The user of a hand tube bender pulls on this grip at the end of a steel handle.

- It goes on a powder-coated tube, 32 mm outside diameter, with a chamfered end. It is pushed on once, by hand or with a mallet, and must then stay put without glue.
- The tube's open end must be covered.
- A whole hand, often gloved or oily, pulls sideways with up to 640 N and must not slip along the handle.
- It should be comfortable in a closed hand, so no more than about 45 mm across.
- Oil, grease and cold workshops.
- 3,000 a year.

A soft sleeve that stretches over the tube needs no glue, so I mould it in TPE as one piece, closed at the end by a 4 mm wall.

The bore is 31.6 mm at the mouth and narrows by half a degree per side to about 29.6 mm. It is thus 0.4 mm tight where it starts and 2.4 mm tight at the far end: easy to begin, hard to pull off. The same taper lets the core draw out.

A length of 120 mm takes a gloved hand. Seven swelling ribs, 38 mm across and 16 mm apart, keep it from sliding. They are rounded and blend into each other, so they don't dig into the palm. A lip of almost 40 mm at the mouth stops the hand from running down the handle.

The wall is a little over 2 mm at its thinnest, between the ribs. Ribs and lip run round the grip, so the outside is moulded in two halves.

CAD program (FreeCAD, mm):

```python
"""Grip."""

import math

import FreeCAD as App
import Part
from FreeCAD import Vector

CHAMFER = 1
PIPE_D = 32
GRIP_L, GRIP_D, GRIP_WAIST, GRIP_END = 120, 38, 36, 4
GRIP_BORE, GRIP_DRAFT = PIPE_D - 0.4, 0.5  # the bore narrows toward the closed end, and stretches over the pipe
GRIP_RIBS, GRIP_LIP_D, GRIP_LIP_L, GRIP_BLEND, GRIP_EDGE_R = 7, 41, 8, 6, 2


def fillet_arc(center, radius, start, end):
    """The short arc from start to end around center."""
    middle = center + ((start - center) + (end - center)).normalize() * radius
    return Part.Arc(start, middle, end).toShape()


def grip_body():
    """The grip's outside: a lip at the mouth, then swelling ribs up to the closed end."""
    pitch = (GRIP_L - GRIP_LIP_L) / GRIP_RIBS
    swell = (GRIP_D - GRIP_WAIST) / 2
    rib_r = ((pitch / 2) ** 2 + swell**2) / (2 * swell)
    rib_x = GRIP_D / 2 - rib_r
    ribs = [Vector(rib_x, 0, GRIP_LIP_L + (i + 0.5) * pitch) for i in range(GRIP_RIBS)]

    def on_rib(rib, center):
        """Where a fillet around center touches the rib."""
        return rib + (center - rib).normalize() * rib_r

    lip = Vector(GRIP_LIP_D / 2, 0, 0)
    along = (Vector(GRIP_WAIST / 2, 0, GRIP_LIP_L) - lip).normalize()
    outward = Vector(along.z, 0, -along.x)

    # each fillet: center, radius, start, end
    fillets = []

    # mouth
    x = lip.x - GRIP_EDGE_R * (1 + outward.z) / outward.x
    center = Vector(x, 0, GRIP_EDGE_R)
    fillets.append((center, GRIP_EDGE_R, Vector(x, 0, 0), center + outward * GRIP_EDGE_R))

    # waist between the lip and the first rib
    reach = rib_r + GRIP_BLEND
    across = GRIP_BLEND - (ribs[0] - lip).dot(outward)
    center = ribs[0] + outward * across - along * math.sqrt(reach**2 - across**2)
    fillets.append((center, GRIP_BLEND, center - outward * GRIP_BLEND, on_rib(ribs[0], center)))

    # waists between ribs
    x = rib_x + math.sqrt(reach**2 - (pitch / 2) ** 2)
    for lower, upper in zip(ribs, ribs[1:]):
        center = Vector(x, 0, (lower.z + upper.z) / 2)
        fillets.append((center, GRIP_BLEND, on_rib(lower, center), on_rib(upper, center)))

    # closed end
    z = GRIP_L - GRIP_EDGE_R
    x = rib_x + math.sqrt((rib_r - GRIP_EDGE_R) ** 2 - (z - ribs[-1].z) ** 2)
    center = Vector(x, 0, z)
    fillets.append((center, GRIP_EDGE_R, on_rib(ribs[-1], center), Vector(x, 0, GRIP_L)))

    bottom, top = Vector(0, 0, 0), Vector(0, 0, GRIP_L)
    outline = [
        Part.LineSegment(bottom, fillets[0][2]).toShape(),
        fillet_arc(*fillets[0]),
        Part.LineSegment(fillets[0][3], fillets[1][2]).toShape(),
        fillet_arc(*fillets[1]),
    ]
    for rib, below, above in zip(ribs, fillets[1:], fillets[2:]):
        outline.append(Part.Arc(below[3], Vector(GRIP_D / 2, 0, rib.z), above[2]).toShape())
        outline.append(fillet_arc(*above))
    outline.append(Part.LineSegment(fillets[-1][3], top).toShape())
    outline.append(Part.LineSegment(top, bottom).toShape())

    profile = Part.Face(Part.Wire(outline))
    return profile.revolve(Vector(0, 0, 0), Vector(0, 0, 1), 360)


def grip_core():
    length = GRIP_L - GRIP_END
    end_r = GRIP_BORE / 2 - length * math.tan(math.radians(GRIP_DRAFT))
    core = Part.makeCone(GRIP_BORE / 2, end_r, length)
    end_edges = [e for e in core.Edges if e.BoundBox.ZMin > length - 0.1]
    return core.makeFillet(CHAMFER, end_edges)


result = grip_body().cut(grip_core())
Part.show(result)
```
